To let air back into a vacuum oven, the user slackens a small screw cap. This fitting carries the cap and forms the seat that its rubber pad closes. Heights are from the top face of the manifold below.

- Manifold: upright G1/8 port, sealed by a copper ring 10 x 14 x 1 mm. A cross passage begins 7 mm down and must not be blocked.
- Cap, when closed: its mouth is at 9 mm, with an M12 x 1 thread up to 18.5 mm. An inner step at 20 mm must meet metal, so that the pad can't be crushed. Above the step its bore is 8 mm.
- The 3 mm silicone pad's free face is then at 23.4 mm and wants 20% squeeze.
- Air enters the cap by a 2 mm side hole at 21.8 mm; this hole should set the flow.
- One bar of vacuum; hand tightened; 200 a year.

All the working faces share one axis, so the body is turned from 16 mm hexagon brass bar and nickel plated. The hexagon is left standing for 4 mm as the spanner grip and presses the copper ring.

Below it, the G1/8 thread reaches 8 mm down, only 1 mm into the cross passage. Above, M12 x 1 takes the cap. Both threads end in 2 mm reliefs, so they can be cut up to their shoulders.

A shoulder at 20 mm stops the cap. From it a 6 mm nose rises to 24 mm, which presses 0.6 mm into the pad, the 20% asked for. The nose is narrow, so little hand force seals it, and its edge is chamfered so it doesn't cut the rubber. The 3 mm bore has over twice the area of the cap's side hole, which therefore sets the flow.

The part in build123d (millimetres):

```python
"""Vent body."""

from math import cos, radians
from build123d import *

G18 = (9.728, 0.907)
VENT_THREAD = (12, 1)
RELIEF = 2
EDGE = 0.5
VENT_COPPER_T = 1
VENT_STUD = 8
VENT_AF = 16
VENT_HEX_H = 5
VENT_SHOULDER = 7
VENT_THREAD_TOP, VENT_STOP, VENT_H, VENT_NOSE, VENT_BORE = 17, 20, 24, 6, 3


def rod(d, z0, z1, mode=Mode.ADD):
    with Locations((0, 0, (z0 + z1) / 2)):
        Cylinder(d / 2, abs(z1 - z0), mode=mode)


def bore(d, z0, z1):
    rod(d, z0, z1, Mode.SUBTRACT)


def taper(d0, d1, z0, z1):
    with Locations(Location((0, 0, (z0 + z1) / 2), (180 * (z1 < z0), 0, 0))):
        Cone(d0 / 2, d1 / 2, abs(z1 - z0))


def root(thread):
    return round(thread[0] - 1.5 * thread[1], 1)


def corners(af):
    return af / cos(radians(30))


def threaded(thread, shoulder, tip, relief=RELIEF):
    """A male thread with a relief at its shoulder and a chamfer at its tip."""
    way, lead = (1 if tip > shoulder else -1), (thread[0] - root(thread)) / 2
    rod(root(thread), shoulder, tip - way * lead)
    rod(thread[0], shoulder + way * relief, tip - way * lead)
    taper(thread[0], root(thread), tip - way * lead, tip)


def hexagon(af, z0, z1):
    """A length of hexagon bar with its corners turned off."""
    with BuildPart() as bar:
        rod(corners(af) + 0.2, z0, z1)
        chamfer(bar.edges().filter_by(GeomType.CIRCLE), (corners(af) - af) / 2 + 0.2)
        with BuildSketch(Plane.XY.offset(z0)):
            RegularPolygon(corners(af) / 2, 6)
        extrude(amount=z1 - z0, mode=Mode.INTERSECT)
    return bar.part


with BuildPart() as body:
    add(hexagon(VENT_AF, VENT_COPPER_T, VENT_HEX_H))
    taper(VENT_AF - 0.2, VENT_THREAD[0], VENT_HEX_H, VENT_SHOULDER)
    threaded(G18, VENT_COPPER_T, -VENT_STUD)
    threaded(VENT_THREAD, VENT_SHOULDER, VENT_THREAD_TOP)
    rod(root(VENT_THREAD), VENT_THREAD_TOP, VENT_STOP)
    rod(VENT_NOSE, VENT_STOP, VENT_H)
    chamfer(body.edges().sort_by(Axis.Z)[-1], EDGE)
    bore(VENT_BORE, -VENT_STUD, VENT_H)

result = body.part
```
